The plastic slider of a switch operator needs a hard piece on its flat underside to carry a lever's pivot and a spring's end, 2,000 a year. In mm, with x along the slide and y across it, the slider offers two holes for 4.2 countersunk tapping screws at (-15, 117.5) and (52, 117.5); the pivot's 5.9 shank is riveted in at (10, 110.5), where a 10 hole through the slider gives room for its riveted end, and passes on up to 150 N along x. The spring, 10 thick and of 0.8 wire, lies along y 134.5 with its axis 1.5 below the slider; its coils end at x 31, its hook at x 40, and it pulls toward -x with 4.6 N, while the lever swings 3.3 below the slider, so the piece and its screws must stay above it.

A pivot riveted straight into plastic would work loose, so a steel plate spreads its load over two screws 67 apart. With 3 mm of DC01 the shank bears with 150/(5.9 x 3) = 8.5 MPa. The plate then ends 0.3 above the lever, and its middle lies on the spring's axis, so the hook pulls straight.

It is flat, laser cut and zinc plated. Before plating, its screw holes are countersunk, 9.2 across, on the face that the lever passes. The largest standard head, 9.4 across its sharp edge, stands (9.4 - 9.2)/2 = 0.1 proud there, and still 0.2 above the lever.

The outline is an L. The main strip, 20.5 wide, covers screws and pivot and stops at y 124, 5.5 short of the spring's coils. A leg from x 35 to 59.5 reaches out to y 139 for the hook. It starts 4 beyond the last coil, and its 3 hole has 4 of steel on the side toward which the spring pulls.

The model, in build123d:

```python
"""Drive plate. Z = 0 is the face that the lever passes; the slider's underside lies on Z = 3."""

from build123d import *

CUT = Mode.SUBTRACT
XY = Plane.XY
CLEARANCE = 4.5
SLIDER_Y = (104, 155)
SLIDER_BAR = (109, 124)
PLATE_X, PLATE_LEG, PLATE_T = (-22, 59.5), (35, 139), 3
PLATE_SCREWS, PLATE_SINK = [(x, 117.5) for x in (-15, 52)], 9.2
SPRING_X = (-121.9, 40)
SPRING_Y = 134.5
HOOK_HOLES = (4, 3)
LEVER_AT = (10, 110.5)
RIVET_HOLE = 6


def level(plane, at):
    """The plane, moved to a coordinate of the axis that it is square to."""
    return plane.offset(at * sum(plane.z_dir))


def pull(sketch, plane, ends, mode, taper=0):
    way = plane.z_dir * sum(plane.z_dir) * (1 if ends[1] > ends[0] else -1)
    faces = [f if f.normal_at().dot(way) > 0 else -f for f in sketch.faces()]
    extrude(faces, abs(ends[1] - ends[0]), dir=way, taper=taper, mode=mode)


def plate(corners, ends, plane=XY, mode=Mode.ADD, taper=0):
    """Extrudes an outline; a corner's third number is its radius."""
    if sum(a[0] * b[1] - a[1] * b[0] for a, b in zip(corners, corners[1:] + corners[:1])) < 0:
        corners = corners[::-1]
    with BuildSketch(level(plane, ends[0])) as sketch:
        with BuildLine():
            Polyline([c[:2] for c in corners], close=True)
        make_face()
        for c in corners:
            if len(c) > 2 and c[2]:
                fillet(sketch.vertices().sort_by_distance((*c[:2], 0))[0], c[2])
    pull(sketch.sketch, plane, ends, mode, taper)


def rounds(centres, d, ends, plane=XY, mode=Mode.ADD, taper=0):
    with BuildSketch(level(plane, ends[0])) as sketch:
        with Locations(*centres):
            Circle(d / 2)
    pull(sketch.sketch, plane, ends, mode, taper)


def holes(centres, d, ends, plane=XY, taper=0):
    rounds(centres, d, ends, plane, CUT, taper)


(left, right), (leg_x, leg_y), near, far = PLATE_X, PLATE_LEG, SLIDER_Y[0] - 0.5, SLIDER_BAR[1]
with BuildPart() as drive:
    plate([(left, near, 1), (right, near, 1), (right, leg_y, 1), (leg_x, leg_y, 1), (leg_x, far, 0.5), (left, far, 1)], (0, PLATE_T))
    holes([LEVER_AT], RIVET_HOLE, (0, PLATE_T))
    holes([(SPRING_X[1] + 0.6, SPRING_Y)], HOOK_HOLES[1], (0, PLATE_T))
    holes(PLATE_SCREWS, CLEARANCE, (0, PLATE_T))
    holes(PLATE_SCREWS, PLATE_SINK, (0, PLATE_T), taper=45)

result = drive.part
```
